Round a slatted nut basket run two bands, which tie the free slats together. That makes 6,000 a year. Work from the basket's vertical axis.

Twenty slats, 17 mm wide, and two posts, 20 mm wide, stand at 22 equal steps with their outer faces at 122 mm; their corners reach 122.3 mm. Slats and posts are hardwood, 8 and 20 mm thick. The band's ends should meet at a post, where there is most wood to hold them. The basket must stay within a 300 mm deep shelf.

If someone pushes a slat's top outwards, the upper band sees about 30 N at that slat. The basket varies a little in girth, and two people assemble it with no time for trimming. It should look like an old press, and it lives in a kitchen.

Girth varies, so a band cut to an exact closed length would need trimming each time. An open band that laps over itself takes up the error.

It is split bamboo, 7 mm wide and 3.5 mm thick with well-rounded edges, steamed and bent round a form to 122.3 mm inside radius, so it bears on the corners of slats and posts. Tacks pierce it and fix it to every upright, so the 30 N at one slat passes to its neighbours. A 1.3 mm nail driven straight through so narrow a strip of bamboo is likely to split it along the fibres. Each nail therefore has a 1.4 mm hole, drilled through the band once it is in place on the basket, because the girth varies, and through both layers at the lap. A stop on the drill lets it just through the bamboo, so the nail still grips the wood. The program shows the holes at the 22 equal steps.

The ends overlap by 14°, about 30 mm, centred on a post. An S-bend just before the post lifts the outer end by 3.6 mm, the band's thickness plus 0.1 mm, so both layers lie flat and one long nail holds them. The S-bend's radius is 18 mm, about five times the thickness; whether the fibres take that without splitting is to be tested. At the lap the band reaches 129.4 mm from the axis, well within the shelf.

The part in FreeCAD (millimetres):

```python
"""Hoop. Its lap lies on +x."""

from math import acos, copysign, cos, degrees, radians, sin
import FreeCAD as App
import Part
from FreeCAD import Vector

GLUE = 0.1
HOOP_W, HOOP_T = 7, 3.5
HOOP_EDGE = 1.7
HOOP_R = 122.3  # inside, over the corners of slats and posts
LAP, LAP_RISE, LAP_BEND_R = 14, HOOP_T + GLUE, 18  # degrees of overlap, and the S-bend that lifts the outer end
PLACES = 22  # slats and posts, at even steps
TACK_HOLE = 1.4  # for 1.3 mm nails; drilled with the band on the basket, whose girth varies, and not into the wood


def hoop_bends():
    """(radius, degrees) along the cane's middle: round the basket, outward, back, and on over its own start."""
    ring, r = HOOP_R + HOOP_T / 2, LAP_BEND_R
    a, b = ring + r, ring + LAP_RISE - r  # from the basket's axis to the centres of the S-bend
    span = degrees(acos((a**2 + b**2 - 4 * r**2) / (2 * a * b)))
    out = degrees(acos((a**2 - b**2 + 4 * r**2) / (4 * a * r)))
    return [(ring, 360 - span), (r, -out), (r, out + span), (ring + LAP_RISE, LAP)]


def along_bend(at, heading, radius, angle):
    """The point reached from at after turning by angle; a positive angle turns left."""
    r = copysign(radius, angle)
    h0, h1 = radians(heading), radians(heading + angle)
    return at + Vector(r * (sin(h1) - sin(h0)), -r * (cos(h1) - cos(h0)), 0)


def rounded_section(width, height, radius):
    """Wire of a rectangle with round corners, in the XZ plane about the origin."""
    i, j = width / 2 - radius, height / 2 - radius  # centres of the corners
    corners = []
    for k, (x, z) in enumerate([(i, j), (-i, j), (-i, -j), (i, -j)]):
        turns = [radians(90 * k + a) for a in (0, 45, 90)]
        corners.append([Vector(x + radius * cos(a), 0, z + radius * sin(a)) for a in turns])
    edges = []
    for corner, following in zip(corners, corners[1:] + corners[:1]):
        edges.append(Part.Arc(*corner).toShape())
        edges.append(Part.LineSegment(corner[-1], following[0]).toShape())
    return Part.Wire(edges)


start = Vector(HOOP_R + HOOP_T / 2, 0, 0)
at, heading = start, 90
path = []
for radius, angle in hoop_bends():
    middle = along_bend(at, heading, radius, angle / 2)
    end = along_bend(at, heading, radius, angle)
    path.append(Part.Arc(at, middle, end).toShape())
    at = end
    heading += angle

section = rounded_section(HOOP_T, HOOP_W, HOOP_EDGE)
section.translate(start)

hoop = Part.Wire(path).makePipeShell([section], True, False)
hoop.rotate(Vector(0, 0, 0), Vector(0, 0, 1), -LAP / 2)

drills = []
for k in range(PLACES):  # the first goes through both layers of the lap
    drill = Part.makeCylinder(TACK_HOLE / 2, HOOP_T + LAP_RISE + 2, Vector(HOOP_R - 1, 0, 0), Vector(1, 0, 0))
    drill.rotate(Vector(0, 0, 0), Vector(0, 0, 1), k * 360 / PLACES)
    drills.append(drill)

result = hoop.cut(drills).removeSplitter()
Part.show(result)
```
